Electrics tray over a service robot's battery; 20 yearly, indoors. Datum on the floor, midway between wheels: (x sideways; y rearward), z up.

- Rests at z 298.5 on two rails' M4 nuts: (±191.5; −230/−158/−116/−55/32). The last two also hold body walls on top, outside x ±181. A 60 N gas spring's bracket sits on (191.5; −158/−116).
- Room: x ±205, y −267 to 55. Battery top z 264.
- Units on top, about 1 kg, M4: fuse block (−142/−18; −60), contactor (43/97; −65), resistor (12; −84/−40), converters (−40/−95/−150; −172/−98), shunt (−97/−23; −220).
- Controller on M3 standoffs: (20/160; −225/−125).
- Hood latch: M12 barrel, (−145; −205).
- Leads: 36 holes (0; 15), (±150; −10).
- Fans below draw air down from the body.

The load is only about 1 kg of units, but the sheet spans 383 between the rails. I use 1.5 mm 5052, laser-cut, with a lip 16 high folded up along the front and rear edges. The lips stop at x ±170, inside the body walls' feet. Beside them the sheet runs on flat to its full length and lies on the rails' nuts.

The units are screwed down from above, and the battery leaves no room for a spanner below. Fourteen pressed-in M4 nuts and four M3 standoffs therefore stay in the sheet, and it can be wired on the bench. The gas spring's bracket shares two rail screws, so its 60 N goes straight into the frame.

Twelve slots of 60 x 4 let about 2,800 mm² of air through to the fans. The latch gets a 12.3 hole for its M12 barrel.

CAD program (CadQuery, mm):

```python
"""Shelf."""

import cadquery as cq

SIDES = (1, -1)
CLEAR = {3: 3.4, 4: 4.5, 5: 5.5, 6: 6.6, 8: 9}  # clearance holes, ISO 273 medium
CLINCH_HOLE = {3: 4.2, 4: 5.4}
SHEET, BEND_R = 1.5, 2  # covers and cases
BEND = SHEET + BEND_R  # outside radius
SEAM = 0.5
PANEL_PLAY = 0.3  # of a fitting's barrel in its hole: 22.3 for an M22 operator, IEC 60947-5-1
HALF = 205
BASE_FRONT = -267
DECK_Z = 300
TUBE = 20
COVER_GAP = 2  # round the side covers, for the welded frame's scatter, its beads and two coats
RAIL_X = HALF - SHEET - COVER_GAP - TUBE / 2
SHELF_SCREW_Y = (-230, -158, -116)
TRUNK_SCREW_Y = (-55, 32)
VENT_W = 4
VENT_PITCH = 8
GROMMET = 36
CONTROLLER, CONTROLLER_AT = (150, 110), (90, -175)
BOARD_INSET = 5
FUSE_BLOCK, FUSE_BLOCK_AT = (110, 50, 30), (-80, -60)
CONTACTOR, CONTACTOR_AT = (40, 40, 45), (70, -65)
PRECHARGE, PRECHARGE_AT = (16, 30, 15), (12, -62)
SHUNT, SHUNT_AT = (60, 44, 22), (-60, -220)
CONVERTER, CONVERTER_AT = (44, 60, 22), {19: (-40, -135), 12: (-95, -135), 5: (-150, -135)}
EAR = 7  # from a unit's case to its screw
SHELF_HOLES = [(0, 15), (150, -10), (-150, -10)]
TRUNK_REAR = 55
LATCH_AT = (-145, -205)
LATCH_D = 12


def board_holes(size, centre=(0, 0)):
    return [(centre[0] + a * (size[0] / 2 - BOARD_INSET), centre[1] + b * (size[1] / 2 - BOARD_INSET)) for a in SIDES for b in SIDES]


def ear_holes(size, centre=(0, 0)):
    """A unit's two screws, beyond the ends of its longer side."""
    along_x = size[0] >= size[1]
    return [(centre[0] + s * (size[0] / 2 + EAR) * along_x, centre[1] + s * (size[1] / 2 + EAR) * (not along_x)) for s in SIDES]


UNIT_SCREWS = (ear_holes(FUSE_BLOCK, FUSE_BLOCK_AT) + ear_holes(CONTACTOR, CONTACTOR_AT) + ear_holes(PRECHARGE, PRECHARGE_AT)
               + [p for centre in CONVERTER_AT.values() for p in ear_holes(CONVERTER, centre)] + ear_holes(SHUNT, SHUNT_AT))
SHELF_SCREWS = [(s * RAIL_X, y) for s in SIDES for y in SHELF_SCREW_Y]
TRUNK_SCREWS = [(s * RAIL_X, y) for s in SIDES for y in TRUNK_SCREW_Y]
SHELF_LIP_X, SHELF_LIP = 170, 16

low, front, rear = DECK_Z - SHEET, BASE_FRONT + BEND + SEAM, TRUNK_REAR - 3 * BEND

deck = cq.Workplane("XY", origin=(0, (front + rear) / 2, low)).rect(2 * HALF, rear - front).extrude(SHEET)

# the sides run on past the lips, with a relief slit between
side_front, side_inner = BASE_FRONT + SEAM, SHELF_LIP_X + SHEET
sides = (
    cq.Workplane("XY", origin=(0, (side_front + TRUNK_REAR) / 2, low))
    .pushPoints([(s * (side_inner + HALF) / 2, 0) for s in SIDES])
    .rect(HALF - side_inner, TRUNK_REAR - side_front)
    .extrude(SHEET)
)

# floor with the front and rear lips folded up
tray = (
    cq.Workplane("YZ")
    .moveTo(front - BEND, low + SHELF_LIP)
    .vLineTo(low + BEND)
    .tangentArcPoint((front, low), relative=False)
    .hLineTo(rear)
    .tangentArcPoint((rear + BEND, low + BEND), relative=False)
    .vLineTo(low + SHELF_LIP)
    .hLine(-SHEET)
    .vLineTo(low + BEND)
    .tangentArcPoint((rear, DECK_Z), relative=False)
    .hLineTo(front)
    .tangentArcPoint((front - BEND_R, low + BEND), relative=False)
    .vLineTo(low + SHELF_LIP)
    .close()
    .extrude(SHELF_LIP_X, both=True)
)

result = (
    deck.union(sides)
    .union(tray)
    .copyWorkplane(cq.Workplane("XY", origin=(0, 0, DECK_Z)))
    .pushPoints(SHELF_SCREWS + TRUNK_SCREWS)
    .hole(CLEAR[4], SHEET)
    .pushPoints(UNIT_SCREWS)
    .hole(CLINCH_HOLE[4], SHEET)
    .pushPoints(board_holes(CONTROLLER, CONTROLLER_AT))
    .hole(CLINCH_HOLE[3], SHEET)
    .pushPoints(SHELF_HOLES)
    .hole(GROMMET, SHEET)
    .pushPoints([LATCH_AT])
    .hole(LATCH_D + PANEL_PLAY, SHEET)
    .pushPoints([(s * 75, VENT_PITCH * k) for s in SIDES for k in range(-2, 4)])
    .slot2D(60, VENT_W)
    .cutBlind(-SHEET)  # air goes down to the fans
)
```
